- The pivot of a wafer robot's elbow: it turns with the forearm in two ball bearings. Heights in mm from the lower bearing's underside.
- Lower inner ring: bore 10, height 0 to 6. Upper inner ring: bore 10, height 54 to 60. Both must slide on and off by hand.
- Forearm: grips the shaft in a 10 mm bore from 6 to 48.
- Wave spring: bore 10.5, outside 13.5. It sits from 50 to 54, pushes the upper ring up with 60 N, and needs a seat that passes this force down to the forearm's top.
- A fixed cap at 61.4 must stop the shaft if it lifts.
- The closed room under that cap has to pump down to high vacuum through the shaft.
- Shaft, spring and upper bearing are withdrawn upward through a 22 mm hole.
- Load: 41 N sideways at each bearing.
- Needed: 600 a year.

The rings slide on this part at every service, so I want a hard, accurate journal: 420 stainless, turned and drilled from bar, hardened, then ground between centres to 9.989 to 9.995 mm. Cones of 60° at both ends carry it for grinding.

A 14 mm collar, 2 mm thick, fills the space from 48 to 50. The spring stands on it and its underside rests on the forearm. It passes the 22 mm hole, so it lifts spring and bearing out with the shaft. Grinding reliefs 1.5 mm wide and 0.25 mm deep lie on both sides of it.

The shaft is 62 mm long and stands 1 mm out of each ring, which leaves 0.4 mm of lift before the cap. A bore runs right through as the vent, 4 mm in the lower half and 5 mm in the upper. The wall left is ample: 41 N at 10.5 mm bends the lower relief to about 6 MPa.

The part in FreeCAD (millimetres):

```python
"""Shaft. Elbow shaft, with a collar between the forearm and the wave spring. Its bore vents the room under the cap. Origin: the shaft's lower end, 1 mm below the lower bearing's underside."""

import math
import FreeCAD as App
import Part
from FreeCAD import Vector

BEAM_DEPTH = 24
EAR_THICK = 8
CLEVIS_GAP = 44
BRIDGE_THICK = 8
LEDGE = 1.5  # under the lower bearing
EAR_Z = BEAM_DEPTH - EAR_THICK
BRIDGE_Z = BEAM_DEPTH + CLEVIS_GAP
BRIDGE_TOP = BRIDGE_Z + BRIDGE_THICK
ROOT_DEPTH = 36
BOSS_HEIGHT = 6
BEARING_BORE = 10
BEARING_WIDTH = 6
BEARING_FLANGE_THICK = 1.5
SHAFT_D = BEARING_BORE - 0.01  # g5: it slides through the clamp and the inner rings
SHAFT_LEAD_IN = 1  # each end stands out of its inner ring by this
SHAFT_VENT = 4
SHAFT_UPPER_VENT, DRILL_POINT = 5, 140  # the upper half is drilled wider
CENTRE_ANGLE, CENTRE_LAND = 60, 0.5  # the cones that it is turned and ground on
SHAFT_RELIEF = (1.5, 0.25)  # width and depth of the grinding reliefs
COLLAR_D = 14
SPRING_FITTED = 4
LOWER_BEARING_Z = EAR_Z + LEDGE
ARM_Z = LOWER_BEARING_Z + BEARING_WIDTH + BOSS_HEIGHT
UPPER_BEARING_Z = BRIDGE_TOP + BEARING_FLANGE_THICK - BEARING_WIDTH
SPRING_Z = UPPER_BEARING_Z - SPRING_FITTED
SHAFT_Z = LOWER_BEARING_Z - SHAFT_LEAD_IN
SHAFT_LENGTH = UPPER_BEARING_Z + BEARING_WIDTH + SHAFT_LEAD_IN - SHAFT_Z
COLLAR = (ARM_Z + ROOT_DEPTH - SHAFT_Z, SPRING_Z - SHAFT_Z)

width, depth = SHAFT_RELIEF
r = SHAFT_D / 2
lower_r = SHAFT_VENT / 2
upper_r = SHAFT_UPPER_VENT / 2
centre_depth = CENTRE_LAND / math.tan(math.radians(CENTRE_ANGLE / 2))
point_depth = (upper_r - lower_r) / math.tan(math.radians(DRILL_POINT / 2))

# half section, as (radius, z)
profile = [
    # outside, from the lower end up
    (lower_r + CENTRE_LAND, 0),
    (r - SHAFT_LEAD_IN, 0),
    (r, SHAFT_LEAD_IN),
    (r, COLLAR[0] - width),
    (r - depth, COLLAR[0] - width),
    (r - depth, COLLAR[0]),
    (COLLAR_D / 2, COLLAR[0]),
    (COLLAR_D / 2, COLLAR[1]),
    (r - depth, COLLAR[1]),
    (r - depth, COLLAR[1] + width),
    (r, COLLAR[1] + width),
    (r, SHAFT_LENGTH - SHAFT_LEAD_IN),
    (r - SHAFT_LEAD_IN, SHAFT_LENGTH),
    # bore, from the upper end down
    (upper_r + CENTRE_LAND, SHAFT_LENGTH),
    (upper_r, SHAFT_LENGTH - centre_depth),
    (upper_r, SHAFT_LENGTH / 2),
    (lower_r, SHAFT_LENGTH / 2 - point_depth),
    (lower_r, centre_depth),
]
points = [Vector(x, 0, z) for x, z in profile]
section = Part.Face(Part.makePolygon(points + points[:1]))
shaft = section.revolve(Vector(0, 0, 0), Vector(0, 0, 1), 360)

result = shaft
Part.show(result)
```
